Each end of a belt-driven axis needs a half housing that joins the pulley shaft to the rail. Datum: shaft axis at mid-width; x along the shaft, y up, z toward the rail; mm.

- Two 24 x 6 bearings, outer faces at x ±19.5, housing split at z 0. Belt pull 385 N toward the rail.
- Clear a 28 diameter pulley; pass a 15 wide belt at y ±12. A new belt is pushed in from the rail's hollow, 20.4 wide, y -21.9 to -8.6.
- Rail end at z 30: M4 threads at x ±6.5, y -5 and 3; 6 mm rod ends, 3 proud, at x ±16.5, y 11.5.
- Rail base at y -24.5; 7 mm square nuts enter its slots at x ±16.
- Cap: M4 screws at x ±18, y 16.5 and -19.5; 2.5 mm dowels at x ±18, y -14.5.
- Motor bracket: sides 45 apart, M5 at y ±6, z 20.
- 6,000 a year.

A deep pocket, two windows and 6,000 a year point to die casting in A380. Slides form the sides, so they have no draft and a bracket sits flat; top and bottom lean 0.9 degrees.

The seam, the rail face and the bearing seats are milled. The half seats are 24.01 mm across. Outside each bearing a lip about 2.9 mm thick holds it endwise, with 0.15 mm of float. The pocket is 28 x 38 mm at the seam, over a 5 mm floor. The side walls beside it carry the belt pull from the seats straight into the rail. Four M4 screws pass through this floor, their seats milled flat.

The rod ends do the locating. One socket is round at 6.03 mm, the other a slot 0.8 mm longer, because the rod spacing varies with the extrusion. The lower window flares to the size of the rail's hollow, so a belt meets no step. Notches 7.5 mm long in the bottom edge let nuts into the base slots.

The part in build123d (millimetres):

```python
"""Housing body."""

import math
from build123d import *

M3, M4, M5 = 3, 4, 5
TAP_DRILL = {M3: 2.5, M4: 3.3, M5: 4.2}
DRILL_POINT = 140
LEAD_IN = 0.3
EDGE_R = 1
WIDTH = 45
PROFILE_WALL = 2
RELIEF_DEPTH = 0.6
SLOT_ROOM_W = 7.4
BASE_ROOM_DEPTH = 5  # deeper in the base, so that a nut can turn in from a housing's notch
SLOT_LIP = 1.8
BASE_SLOT_X = 16
HOLLOW_W = 20.4  # way of the belt's return run
PORT_X, PORT_Z = 6.5, (19.5, 27.5)  # M4 screw ports
PORT_BOSS_R = 3.6
ROD_X = 16.5
ROD_Z = 36
SHAFT_Z = 24.5
HOUSING_H, HOUSING_MID = 45, -1.5
BODY_L = 30
SEAM_CHAMFER = 0.3
DRAFT_OUT = 0.9
DRAFT_IN = 2
CAST_STOCK = 0.4
CORED_HOLE_D = 4.5  # for M4, at the narrow end
CORNER_PITCH = 36
CORNER_THREAD, CORNER_DRILL = 10, 12.5
OPENING_D = 22
BRACKET_HOLE_Z, BRACKET_HOLE_PITCH = 20, 12  # M5 for a NEMA 23 motor's bracket, on 40 x 12 over both halves
BRACKET_HOLE_DEPTH = 13  # right through the side wall
POCKET_W, POCKET_H, POCKET_R, POCKET_FLOOR_R = 28, 38, 4, 1.5
NOTCH_WALL, PAD_ROOT_R = 1.5, 0.8  # a pad in the pocket's corner covers each notch
BODY_FLOOR = 5
WINDOW_W, WINDOW_H = 19, 5  # for the belt
FUNNEL_DROP = 2.5  # the return run's window reaches lower by this, and flares to the profile's hollow
SCREW_SEAT_D, SCREW_SEAT_SINK = 8, 0.4  # milled and left bare under the body screws' heads
DOWEL_D = 2.5
DOWEL_Y = -14.5
DOWEL_DRILL_D = 2.4
DOWEL_DEPTH = 5.5
DOWEL_DRILL_DEPTH = 6.5
NOTCH_L, NOTCH_R = 7.5, 3  # nuts drop into the base slots here
ROD_SOCKET_D, ROD_SOCKET_DEPTH = 6.03, 3.5
ROD_SOCKET_SLACK = 0.8  # one socket is a slot, for the extrusion's tolerance between the rods
BEARING_D = 24
BEARING_X = 19.5  # outer face
BEARING_BORE, BEARING_FLOAT = 24.01, 0.15  # H7, and the end float at each lip
PULLEY_TEETH = 25
BELT_PITCH = 3
LEAD = PULLEY_TEETH * BELT_PITCH
PITCH_R = LEAD / (2 * math.pi)
SIDES = (1, -1)
ON_FLOOR = (Align.CENTER, Align.CENTER, Align.MIN)
CORNER_HOLES = [(i * CORNER_PITCH / 2, HOUSING_MID + j * CORNER_PITCH / 2) for i in SIDES for j in SIDES]
DOWEL_HOLES = [(i * CORNER_PITCH / 2, DOWEL_Y) for i in SIDES]
PORT_HOLES = [(i * PORT_X, z - SHAFT_Z) for i in SIDES for z in PORT_Z]
ROD_SOCKET, ROD_SLOT = [(i * ROD_X, ROD_Z - SHAFT_Z) for i in SIDES]


def rise(run, angle):
    return run * math.tan(math.radians(angle))


def drilled(d, depth, sized=0, sized_depth=0, mouth=LEAD_IN):
    """A blind hole from z = 0 down, with its drill point, its tapped or reamed length if it has one, and a countersunk mouth."""
    r, top_r = d / 2, (sized or d) / 2
    bore = [(top_r, -sized_depth), (r, -sized_depth)] if sized else []
    with BuildPart(mode=Mode.PRIVATE) as hole:
        with BuildSketch(Plane.XZ):
            Polygon((0, 0), (top_r + mouth, 0), (top_r, -mouth), *bore, (r, -depth), (0, -depth - rise(r, 90 - DRILL_POINT / 2)), align=None)
        revolve(axis=Axis.Z)
    return hole.part


def cored(d, length, draft=DRAFT_IN):
    """A cast hole along z, d across at z = 0, that widens with its draft."""
    with BuildPart(mode=Mode.PRIVATE) as hole:
        Cone(d / 2, d / 2 + rise(length, draft), length, align=ON_FLOOR)
    return hole.part


def housing_block(length):
    """The outside of a half as cast. Slides form the two sides, so only top and bottom have draft."""
    near, far = HOUSING_H / 2 + rise(CAST_STOCK, DRAFT_OUT), HOUSING_H / 2 - rise(length, DRAFT_OUT)
    with BuildPart(mode=Mode.PRIVATE) as block:
        with BuildSketch(Plane.YZ):
            with Locations((HOUSING_MID, 0)):
                Polygon((-near, -CAST_STOCK), (near, -CAST_STOCK), (far, length), (-far, length), align=None)
        extrude(amount=WIDTH / 2, both=True)
    return block.part


def pulley_pocket(sizes, depth):
    """The room for pulley and belt, with the cast half rounds for the bearings and the side openings."""
    with BuildPart(mode=Mode.PRIVATE) as pocket:
        for width, height in sizes:
            with BuildPart() as room:
                with BuildSketch(Plane.XY.offset(-CAST_STOCK)):
                    with Locations((0, HOUSING_MID)):
                        RectangleRounded(width, height, POCKET_R)
                extrude(amount=depth + CAST_STOCK, taper=DRAFT_IN)
                fillet(room.edges().group_by(Axis.Z)[-1], POCKET_FLOOR_R)
        for d, length in ((OPENING_D, WIDTH), (BEARING_D - 2 * CAST_STOCK, 2 * (BEARING_X - CAST_STOCK))):
            with BuildSketch(Plane.YZ):
                with BuildLine():
                    flare = d / 2 + rise(CAST_STOCK, 2 * DRAFT_IN)
                    Polyline((d / 2, 0), (flare, -CAST_STOCK), (-flare, -CAST_STOCK), (-d / 2, 0))
                    ThreePointArc((-d / 2, 0), (0, d / 2), (d / 2, 0))
                make_face()
            extrude(amount=length / 2, both=True)
    return pocket.part


def body_hollows():
    """All that the die's core forms in the body."""
    with BuildPart(mode=Mode.PRIVATE) as hollows:
        add(pulley_pocket([(POCKET_W, POCKET_H)], BODY_L - BODY_FLOOR))
        with BuildSketch(Plane.XY.offset(BODY_L - NOTCH_L - NOTCH_WALL)):  # pads over the notches
            with Locations(*[(i * BASE_SLOT_X, -SHAFT_Z) for i in SIDES]):
                RectangleRounded(SLOT_ROOM_W + 2 * NOTCH_WALL, 2 * (SLOT_LIP + BASE_ROOM_DEPTH + NOTCH_WALL), NOTCH_WALL)
        extrude(amount=NOTCH_L, taper=-2 * DRAFT_IN, mode=Mode.SUBTRACT)
        fillet(hollows.edges(Select.NEW), PAD_ROOT_R)
        with BuildSketch(Plane.XY.offset(BODY_L - BODY_FLOOR)):  # window for the belt's open run
            with Locations((0, PITCH_R)):
                RectangleRounded(WINDOW_W, WINDOW_H, POCKET_FLOOR_R)
        extrude(amount=BODY_FLOOR + CAST_STOCK, taper=2 * DRAFT_IN)
    return hollows.part


def belt_funnel():
    """The window for the return run: its mouth is as large as the profile's hollow, so that the belt's tip meets no step."""
    floor, roof = RELIEF_DEPTH + PROFILE_WALL - SHAFT_Z, PORT_Z[0] - PORT_BOSS_R - SHAFT_Z
    with BuildPart(mode=Mode.PRIVATE) as funnel:
        with BuildSketch(Plane.XY.offset(BODY_L - BODY_FLOOR)):
            with Locations((0, -PITCH_R - FUNNEL_DROP / 2)):
                RectangleRounded(WINDOW_W, WINDOW_H + FUNNEL_DROP, POCKET_FLOOR_R)
        with BuildSketch(Plane.XY.offset(BODY_L)):
            with Locations((0, (floor + roof) / 2)):
                RectangleRounded(HOLLOW_W, roof - floor, POCKET_FLOOR_R)
        loft(ruled=True)
        extrude(funnel.faces().sort_by(Axis.Z)[-1], amount=CAST_STOCK, taper=-2 * DRAFT_IN)
    return funnel.part


def body_casting():
    flare = rise(NOTCH_L, DRAFT_IN)
    with BuildSketch(mode=Mode.PRIVATE) as notch:
        Polygon((-SLOT_ROOM_W / 2, -NOTCH_L), (SLOT_ROOM_W / 2, -NOTCH_L), (SLOT_ROOM_W / 2 + 2 * flare, NOTCH_L), (-SLOT_ROOM_W / 2 - 2 * flare, NOTCH_L), align=None)
        fillet(notch.vertices().group_by(Axis.Y)[0], NOTCH_R)
    with BuildPart(mode=Mode.PRIVATE) as body:
        add(housing_block(BODY_L + CAST_STOCK))
        fillet(body.edges().filter_by_position(Axis.Z, 0, BODY_L + CAST_STOCK), EDGE_R)
        add(body_hollows(), mode=Mode.SUBTRACT)
        add(belt_funnel(), mode=Mode.SUBTRACT)
        with Locations(*[(x, y, BODY_L - BODY_FLOOR) for x, y in PORT_HOLES]):
            add(cored(CORED_HOLE_D, BODY_FLOOR + CAST_STOCK, 2 * DRAFT_IN), mode=Mode.SUBTRACT)
        with BuildSketch(Location((0, SLOT_LIP + BASE_ROOM_DEPTH - SHAFT_Z, BODY_L), (90 - DRAFT_IN, 0, 0))):  # notches in line with the base slots
            with GridLocations(2 * BASE_SLOT_X, 0, 2, 1):
                add(notch.sketch)
        extrude(amount=HOUSING_H / 2, mode=Mode.SUBTRACT)
    return body.part


def machined_half(casting, dowel_hole_d, seat_sink=0):
    """What body and cap share: the faced seam with its dowel holes, the half seats for the bearings and the holes for a motor bracket."""
    with BuildPart(mode=Mode.PRIVATE) as half:
        add(casting)
        split(bisect_by=Plane.XY)
        with BuildSketch(Plane.XY):  # the chamfer that marks the seam
            with Locations((0, HOUSING_MID)):
                RectangleRounded(WIDTH - 2 * SEAM_CHAMFER, HOUSING_H - 2 * SEAM_CHAMFER, EDGE_R - SEAM_CHAMFER)
        extrude(amount=BODY_L + 1, taper=-45, mode=Mode.INTERSECT)
        with Locations(*[Location((x, y, 0), (180, 0, 0)) for x, y in DOWEL_HOLES]):
            add(drilled(DOWEL_DRILL_D, DOWEL_DRILL_DEPTH, dowel_hole_d, DOWEL_DEPTH), mode=Mode.SUBTRACT)
        with BuildSketch(Plane.YZ):  # half seats for 6901 bearings
            with Locations((0, seat_sink)):
                Circle(BEARING_BORE / 2)
                Rectangle(BEARING_BORE, BEARING_BORE, align=(Align.CENTER, Align.MAX))
        extrude(amount=BEARING_X + BEARING_FLOAT, both=True, mode=Mode.SUBTRACT)
        for side in SIDES:
            with Locations(Plane((side * WIDTH / 2, 0, BRACKET_HOLE_Z), x_dir=(0, 1, 0), z_dir=(side, 0, 0))):
                with GridLocations(BRACKET_HOLE_PITCH, 0, 2, 1):
                    CounterSinkHole(M5 / 2, M5 / 2 + LEAD_IN, BRACKET_HOLE_DEPTH, counter_sink_angle=90)
    return half.part


with BuildPart() as body:
    add(machined_half(body_casting(), DOWEL_D))
    split(bisect_by=Plane.XY.offset(BODY_L), keep=Keep.BOTTOM)  # the face on the profile is milled
    with BuildSketch(Plane.XY.offset(BODY_L - BODY_FLOOR)):  # seats for the body screws
        with Locations(*[(i * PORT_X, sum(PORT_Z) / 2 - SHAFT_Z) for i in SIDES]):
            SlotCenterToCenter(PORT_Z[1] - PORT_Z[0], SCREW_SEAT_D, rotation=90)
    extrude(amount=SCREW_SEAT_SINK, mode=Mode.SUBTRACT)
    with Locations(*[Location((x, y, 0), (180, 0, 0)) for x, y in CORNER_HOLES]):
        add(drilled(TAP_DRILL[M4], CORNER_DRILL, M4, CORNER_THREAD), mode=Mode.SUBTRACT)
    with BuildSketch(Plane.XY.offset(BODY_L)):  # sockets for the rods' ends
        with Locations(ROD_SOCKET):
            Circle(ROD_SOCKET_D / 2)
        with Locations(ROD_SLOT):
            SlotCenterToCenter(ROD_SOCKET_SLACK, ROD_SOCKET_D)
    extrude(amount=-ROD_SOCKET_DEPTH, mode=Mode.SUBTRACT)
    chamfer(body.edges(Select.LAST).group_by(Axis.Z)[-1], LEAD_IN)

result = body.part
```
